The last axis of a robot arm is driven by a toothed belt to a shaft in the wrist. This part is the driven pulley.

Distances are from the outer face of the shaft's bearing, outward:
- Belt HTD 5M, 9 mm wide, middle at 14.5 mm; the motor's pulley has 32 teeth and a flange on each side. Ratio 1:1.
- Shaft 10 mm thick, ending at 14.5 mm with an M4 thread; key 3 mm wide, 1.2 mm proud, middle at 7.5 mm.
- The bearing's inner ring is 13 mm across; nothing may touch the outer one.
- Another pulley turns round the same axis. It ends at 7 mm, and its hole is 27 mm.
- A cover begins at 23 mm.
- 1.9 N m peak, 4,800 rpm, dry. 300 a year.

A ratio of 1:1 sets 32 teeth. At a pitch radius of 25.5 mm, 1.9 N m is only 75 N in the belt, so 6061 is strong enough and keeps the fast-turning mass low. Rim and hub are turned, the belt grooves milled and the keyway broached.

A 20 mm hub reaches through the other pulley's hole with 3.5 mm to spare all round. Its end steps down to 12.5 mm, so that it meets only the bearing's inner ring. The rim starts at 8 mm, 1 mm clear of the other pulley.

The toothed face is 11 mm wide for the 9 mm belt. There is one flange, on the inner side: the motor's pulley guides the belt, and this one stays open so that the belt slips on from outside. An 18 mm recess takes the end washer and screw head flush.

CAD program (CadQuery, mm):

```python
"""J6 pulley. z = 0 is the inner face of the rim, 8 mm out from the bearing's outer face, and z points outward.

NEAR and SHAFT_END (the end washer's seat) are counted from the wrist's centre, 80 mm inside the bearing's outer face:
SHAFT_END is positive outward, NEAR negative outward, so its -64 lies 64 mm out.
"""

import math
import cadquery as cq

LEAD_IN = 0.5
BELT_PITCH = 5
BELT_LAND = 0.572
GROOVE_DEPTH, GROOVE_TOP, GROOVE_BOTTOM, GROOVE_R = 2.16, 3.25, 3.05, 1.48
PULLEY_FACE = 11
PULLEY_RIM = 5
J6_BELT = dict(driven=32, height=30.5)


def pitch_r(teeth):
    return teeth * BELT_PITCH / (2 * math.pi)


NEAR = -64
RING_SHOULDER = 12.5
BEVEL_BORE = 10
SMALL_KEY = (3, 1.2, 10)
SHAFT_END = 95
J6_PULLEY_HUB = (20, 8)


def keyway_top(bore, key):
    return bore / 2 + key[1] + 0.3


def tip_r(teeth):
    return pitch_r(teeth) - BELT_LAND


def belt_grooves(teeth, z0, z1):
    notch = (
        cq.Sketch()
        .polygon([
            (0.3, GROOVE_TOP / 2),
            (-GROOVE_DEPTH, GROOVE_BOTTOM / 2),
            (-GROOVE_DEPTH, -GROOVE_BOTTOM / 2),
            (0.3, -GROOVE_TOP / 2),
            (0.3, GROOVE_TOP / 2),
        ])
        .vertices("<X")
        .fillet(GROOVE_R)
    )
    groove = cq.Workplane("XY").placeSketch(notch).extrude(z1 - z0).translate((0, 0, z0)).val()
    return (
        cq.Workplane("XY")
        .polarArray(tip_r(teeth), 0, 360, teeth)
        .eachpoint(lambda loc: groove.moved(loc), useLocalCoordinates=True)
    )


def pulley_rim(teeth):
    r = tip_r(teeth)
    return [(r + PULLEY_RIM / 2, 0), (r + PULLEY_RIM / 2, 1), (r, 1), (r, PULLEY_FACE + 1)]


J6_PULLEY_FLOOR = SHAFT_END - (J6_BELT["height"] - NEAR - PULLEY_FACE / 2 - 1)
J6_PULLEY_PROFILE = [
    (BEVEL_BORE / 2, 0.3 - J6_PULLEY_HUB[1]),
    (BEVEL_BORE / 2 + 0.3, -J6_PULLEY_HUB[1]),
    (RING_SHOULDER / 2, -J6_PULLEY_HUB[1]),
    (RING_SHOULDER / 2, 1 - J6_PULLEY_HUB[1]),
    (J6_PULLEY_HUB[0] / 2 - LEAD_IN, 1 - J6_PULLEY_HUB[1]),
    (J6_PULLEY_HUB[0] / 2, 1 - J6_PULLEY_HUB[1] + LEAD_IN),
    (J6_PULLEY_HUB[0] / 2, 0),
    *pulley_rim(J6_BELT["driven"]),
    (9 + LEAD_IN, PULLEY_FACE + 1),
    (9, PULLEY_FACE + 1 - LEAD_IN),
    (9, J6_PULLEY_FLOOR),
    (BEVEL_BORE / 2, J6_PULLEY_FLOOR),
]

keyway = cq.Workplane("XY", origin=(0, 0, -J6_PULLEY_HUB[1])).box(
    keyway_top(BEVEL_BORE, SMALL_KEY),
    SMALL_KEY[0],
    J6_PULLEY_FLOOR + J6_PULLEY_HUB[1],
    centered=(False, True, False),
)

pulley = (
    cq.Workplane("XZ")
    .polyline(J6_PULLEY_PROFILE)
    .close()
    .revolve(360, (0, 0, 0), (0, 1, 0))
    .cut(belt_grooves(J6_BELT["driven"], 1, PULLEY_FACE + 1))
    .cut(keyway)
)

result = pulley
```
